This plate is the backbone of a hand-lifted column that carries an evaporator's tilting head; 3,000 are made a year. From the tilt axis (x right, z up, in mm), it takes a 50 mm bush at the centre; behind it, two linear bearing blocks at (±39, -110.5), each with four M5 threads at ±18 and ±30, which must settle on their rods before they are tightened; brackets for gas spring and rope at (±7, -69) and (±7, -135); and a sliding catch on M4 shoulder screws at (-12, 67), (59, 67) and (59, -12), with a 3 mm grooved pin for its spring at (-20, 86). An M4 stud that earths the column is pressed into a plain 4 mm hole at (-20, 45), flush with the front and pointing backward. A housing lies flat on its front, screwed at (±35, ±35), and leaves room for x = ±66 and z = -154 to 95; up to 87 N acts 89.5 mm in front of the plate, and every gram is lifted by hand.

Blocks, brackets, catch and housing all bolt to flat faces, so this is a laser-cut plate, drilled and tapped, with the screw seats milled. In 6061-T6 it weighs about 130 x 243 x 6 x 2.7 / 1,000,000 = 0.5 kg. Steel of the same size would add nearly 1 kg to the lift.

The 6 mm thickness gives the M4 screws at least 5 mm of thread. The plate is weakest across the 50.2 mm bore, where 80 mm of width remains: 87 x 92.5 / 479 = 17 MPa.

The bearing blocks hang on M5 screws in 6 mm holes. That leaves 0.5 mm of float all round, so the blocks align themselves on the two rods before they are tightened and don't bind. The screw heads sit in recesses 3 mm deep and 10.5 mm wide, below the front face, so the housing lies flat over them.

The model, in FreeCAD:

```python
"""Carriage plate, lying on its back: the origin is on the tilt axis, x runs right, y up the column (the brief's z), and z from the back face to the front."""

import FreeCAD as App
import Part
from FreeCAD import Vector


def grid(xs, ys):
    return [(x, y) for x in xs for y in ys]


STROKE = 155
SWING = (-24, 36)
LIFT_RATE = STROKE / (SWING[1] - SWING[0])
RISE = SWING[1] * LIFT_RATE
PLATE_T = 6  # carriage plate
ROD_TOP = 445
BLOCK_L = 85
RODS, BLOCK_Z, BLOCK_HOLES = (-39, 39), ROD_TOP - RISE - BLOCK_L / 2, grid((-18, 18), (-30, 30))
STRUT_TOP = 372
SHELF_Z = BLOCK_Z - BLOCK_L / 2 - 4
BRACKET_SCREWS = grid((-7, 7), (STRUT_TOP - 21,))
SHELF_SCREWS = grid((-7, 7), (SHELF_Z + 22,))
PIVOT_Z = 420
BUSH_D = 50
COVER_SCREWS = grid((-35, 35), (-35, 35))
CATCH_GUIDES = [(-12, 67), (59, 67), (59, -12)]
CATCH_POSTS = grid((-20, 20), (86,))
CARRIAGE_BOND = (-20, 45)


def bores(points, d, z0, z1):
    return [Part.makeCylinder(d / 2, z1 - z0, Vector(x, y, z0)) for x, y in points]


BLOCK_SCREWS = [(x + dx, BLOCK_Z - PIVOT_Z + dz) for x in RODS for dx, dz in BLOCK_HOLES]
BLOCK_HOLE, BLOCK_SEAT, BLOCK_SINK = 6, 10.5, 3  # the blocks float on their screws until they have been run along the rods
CARRIAGE_HOLES = [*COVER_SCREWS, *CATCH_GUIDES,
                  *[(x, z - PIVOT_Z) for x, z in BRACKET_SCREWS + SHELF_SCREWS],
                  CARRIAGE_BOND]


def carriage_blank():
    y0 = BLOCK_Z - BLOCK_L / 2 + 2 - PIVOT_Z
    plate = Part.makeBox(130, 92 - y0, PLATE_T, Vector(-65, y0, 0))
    plate = plate.makeFillet(3, [e for e in plate.Edges if e.BoundBox.ZLength > PLATE_T / 2])
    return plate.cut(Part.makeCylinder((BUSH_D + 0.2) / 2, PLATE_T))


plate = carriage_blank()
plate = plate.cut(bores(BLOCK_SCREWS, BLOCK_HOLE, 0, PLATE_T))
plate = plate.cut(bores(BLOCK_SCREWS, BLOCK_SEAT, PLATE_T - BLOCK_SINK, PLATE_T))
plate = plate.cut(bores(CARRIAGE_HOLES, 4, 0, PLATE_T) + bores(CATCH_POSTS[:1], 2.98, 0, PLATE_T))

result = plate
Part.show(result)
```
